The clutch arm of a pedal robot hangs from a fixed shaft that stands out from one bracket.

Positions run from the bracket's outer face:

- The bracket is 12 mm thick, with a 10 H7 bore.
- A spacer 5 mm long and 18 mm across follows, then two angular contact bearings, each 9 mm wide with a 10 mm bore. The stack ends at 35 mm.
- The bearings' inner rings must be clamped endwise against the bracket to set their preload.
- The hanger's load is 0.9 kN across the shaft, and acts 50 mm beyond the bracket's inner face.
- The shaft goes in from outside and doesn't turn.
- Thirty a year; dry, indoors.

The load lies far out: 0.9 kN at 50 mm is 45 N m at the bracket's inner face. A bare 10 mm shaft would see about 460 MPa, so I use 42CrMo4, which yields near 900 MPa when quenched and tempered. Clamping the 18 mm spacer against the bracket also lets it take a share.

A head 14 mm across and 2 mm thick bears on the bracket's outside. The far end has an M6 thread for a screw and washer. Under the head the shaft is 34.6 mm long, 0.4 mm short of the stack, so the washer presses on the bearing ring and not on the shaft.

The tapped hole ends about 8 mm before the bracket's inner face, which leaves the most loaded section solid. The shaft measures 9.98 mm over its nickel plating, to slide through the rings with little play. For a plating 0.005 mm thick it is turned to 9.97 mm.

The part in build123d (millimetres):

```python
"""Short pivot shaft."""

import math
from build123d import *

PITCH = {3: 0.5, 4: 0.7, 5: 0.8, 6: 1.0, 8: 1.25, 15: 1.0, 16: 1.5}  # M15 and M16 are the fine threads of plugs and glands
LEAD_IN = 0.4
BEARING_PLAY = 0.02
PIN_HEAD_H = 2
CLAMP_ALLOWANCE = 0.4
AXLE_D = 10
BRACKET_T = 12
HANGER_IN = 22
SUPPORT_AT = 50
HUB_LIP = 5
PZ = (0, 0, 1)
NZ = (0, 0, -1)
FRONT = Plane.XZ  # sketches in (x, z), extruded toward -y
CUT = Mode.SUBTRACT


def polar(length, angle, start=(0, 0)):
    return (start[0] + length * math.cos(math.radians(angle)), start[1] + length * math.sin(math.radians(angle)))


def heading(a, b):
    return math.degrees(math.atan2(b[1] - a[1], b[0] - a[0]))


def face_of(arcs):
    """The face inside a ring of arcs (start, middle, end), each joined to the next by a straight."""
    edges = []
    for (start, middle, end), following in zip(arcs, arcs[1:] + arcs[:1]):
        if math.dist(start, end) > 1e-6:
            edges.append(Edge.make_three_point_arc(start, middle, end))
        if math.dist(end, following[0]) > 1e-6:
            edges.append(Edge.make_line(end, following[0]))
    face = Face(Wire(edges))
    return face if face.normal_at().Z > 0 else -face


def outline(*corners):
    """A polygon through (x, y, radius); the radius rounds that corner, and may be left off."""
    arcs = []
    for before, corner, after in zip(corners[-1:] + corners[:-1], corners, corners[1:] + corners[:1]):
        at, radius = corner[:2], sum(corner[2:])
        back, on = heading(at, before), heading(at, after)
        half = ((on - back + 180) % 360 - 180) / 2
        reach, bulge = radius / math.tan(math.radians(abs(half))), radius / math.sin(math.radians(abs(half))) - radius
        arcs.append((polar(reach, back, at), polar(bulge, back + half, at), polar(reach, on, at)))
    return face_of(arcs)


def turning(*points):
    """The half section (radius, z) of a round piece, to be revolved about Z."""
    return FRONT * outline(*points)


def cutter(points, way, *section):
    """Takes a round tool of this half section (radius, depth) out of the part at each point; way points out of the face."""
    tool = Solid.revolve(turning((0, 0), *((r, -depth) for r, depth in section), *([(0, -section[-1][1])] if section[-1][0] else [])), 360, Axis.Z)
    add([Plane(point, z_dir=way).location * tool for point in points], mode=CUT)


def tap(points, way, d, depth):
    """A blind thread, with the tap drill three pitches deeper."""
    core, drilled = (d - PITCH[d]) / 2, depth + 3 * PITCH[d]
    cutter(points, way, (d / 2, 0), (d / 2, depth), (core, depth), (core, drilled), (0, drilled + core * math.tan(math.radians(20))))


length = BRACKET_T + SUPPORT_AT - HANGER_IN - HUB_LIP - CLAMP_ALLOWANCE
play = BEARING_PLAY
head = True

r = (AXLE_D - play) / 2
foot = [(0, -PIN_HEAD_H), (7, -PIN_HEAD_H), (7, 0), (r, 0)] if head else [(0, 0), (r - LEAD_IN, 0), (r, LEAD_IN)]
with BuildPart() as part:
    revolve(turning(*foot, (r, length - LEAD_IN), (r - LEAD_IN, length), (0, length)), Axis.Z)
    tap([(0, 0, length)], PZ, 6, 11)
    if not head:
        tap([(0, 0, 0)], NZ, 6, 11)

result = part.part
```
